If a robot arm overruns, this part must catch it. It hangs under the head plate, behind the arm's hub. Coordinates are from the shoulder axis, x outward, y up.

- The hub carries a round buffer above and one below, 30 mm across, centred 35 mm out along the arm, with faces 53 mm from the arm's centreline.
- Stop the arm at 55 to 70° above level and at 85 to 95° below. The hub's back turns at 44 mm radius.
- Worst push from a buffer: 15 kN.
- Head plate: underside at y = 85; M10 screws at x = -105 and -47, an 8 mm dowel at x = -70, all 10 mm from the spacer's end.
- A spacer lies against one side. Three M12 screws come out of it by 19 mm at x = -86, y = 64.5, 12 and -40.5.
- Quantity: 300 a year.

With the arm hanging straight down, the lower buffer's face stands upright at x = -53. A vertical edge there meets it flat. Above y = 30 the edge leans outward at 53°, and the upper buffer's rim touches it with the arm 63° up. Both stops are therefore plain milled edges on one 20 mm plate of 6061-T6.

The lower stop loads the plate hardest. 15 kN acts 35 mm below the axis, so at the crease between the two edges it bends the plate with 15 × 65 = 975 N m. The plate is 60 mm deep there, which gives about 82 MPa. The crease is rounded to 12 mm.

The M12 screws thread straight into the plate and tie it to the spacer, so the two M10 screws in the top edge do not hold the push alone. At 20 mm thick the plate takes the 19 mm of screw that comes through, and centres the M10 threads.

The part in build123d (millimetres):

```python
"""Stop plate. Stands behind the hub; its foot stops the arm going down, its slanted edge going up."""

import math
from build123d import *

LEAD = 0.5  # lead-in chamfer of seats and spigots
PRESS = 0.02  # seats of dowels and pins are reamed this much under
CORE = {4: 3.3, 5: 4.2, 6: 5, 8: 6.8, 10: 8.5, 12: 10.2, 16: 14}
DRILL_POINT = 140
PLATE_Z = 85
BRACKET_KNEE = 50
EDGE_TAP, EDGE_DRILL = 24, 28
DOWEL_D = 8
DOWEL_SEAT = 13
TIE_X = -86
TIE_HEIGHTS = (64.5, 12, -40.5)
STOP_T = 20
STOP_FACE, STOP_TOE, STOP_CREASE, STOP_BROW = -53, -66, 30, (-17, 78.5)
STOP_BACK, STOP_HEEL = -115, (-104, -50)
STOP_RADII = (12, 3, 12)  # crease, toe, heel
STOP_SCREWS, STOP_DOWEL = (-105, -47), -70  # in the top edge


def section(*points):
    """A half section (radius, height), to be revolved about Z."""
    return Face(Wire.make_polygon([(r, 0, z) for r, z in points]))


def at(origin, z, x=None):
    return Location(Plane(origin, x_dir=x, z_dir=z))


def point_of(d):
    return d / 2 / math.tan(math.radians(DRILL_POINT / 2))


class Bore(BasePartObject):
    """A hole from z = 0 downward, with a lead-in at either mouth, or a drill's point."""

    def __init__(self, d, depth, lead=0.0, far_lead=0.0, point=False):
        r = d / 2
        mouth = [(r + lead, 0), (r, -lead)] if lead else [(r, 0)]
        foot = [(r, far_lead - depth), (r + far_lead, -depth)] if far_lead else [(r, -depth)]
        cutter = section((0, 0), *mouth, *foot, (0, -depth - point * point_of(d)))
        super().__init__(Solid.revolve(cutter, 360, Axis.Z), mode=Mode.SUBTRACT)


class Tapped(BasePartObject):
    """A blind tapped hole from z = 0 downward, drilled deeper than its thread."""

    def __init__(self, d, depth, drilled):
        r, core = d / 2, CORE[d] / 2
        cutter = section((0, 0), (r, 0), (r, -depth), (core, -depth), (core, -drilled), (0, -drilled - point_of(CORE[d])))
        super().__init__(Solid.revolve(cutter, 360, Axis.Z), mode=Mode.SUBTRACT)


def on(z, points):
    """Hole places on a face that looks up."""
    return Locations(*[(x, y, z) for x, y in points])


def round_corners(sketch, corners):
    for point, radius in corners:
        fillet(sketch.vertices().sort_by_distance((*point, 0))[0], radius)


crease, toe = (STOP_FACE, STOP_CREASE), (STOP_FACE, STOP_TOE)
with BuildPart() as plate:
    with BuildSketch() as side:
        Polygon((STOP_BROW[0], PLATE_Z), (STOP_BACK, PLATE_Z), (STOP_BACK, BRACKET_KNEE), STOP_HEEL, toe, crease, STOP_BROW, align=None)
        round_corners(side, zip((crease, toe, STOP_HEEL), STOP_RADII))
    extrude(amount=STOP_T)
    with on(STOP_T, [(TIE_X, h) for h in TIE_HEIGHTS]):
        Bore(12, STOP_T)
    with Locations(*[at((x, PLATE_Z, STOP_T / 2), (0, 1, 0)) for x in STOP_SCREWS]):
        Tapped(10, EDGE_TAP, EDGE_DRILL)
    with Locations(at((STOP_DOWEL, PLATE_Z, STOP_T / 2), (0, 1, 0))):
        Bore(DOWEL_D - PRESS, DOWEL_SEAT, LEAD, point=True)

result = plate.part
```
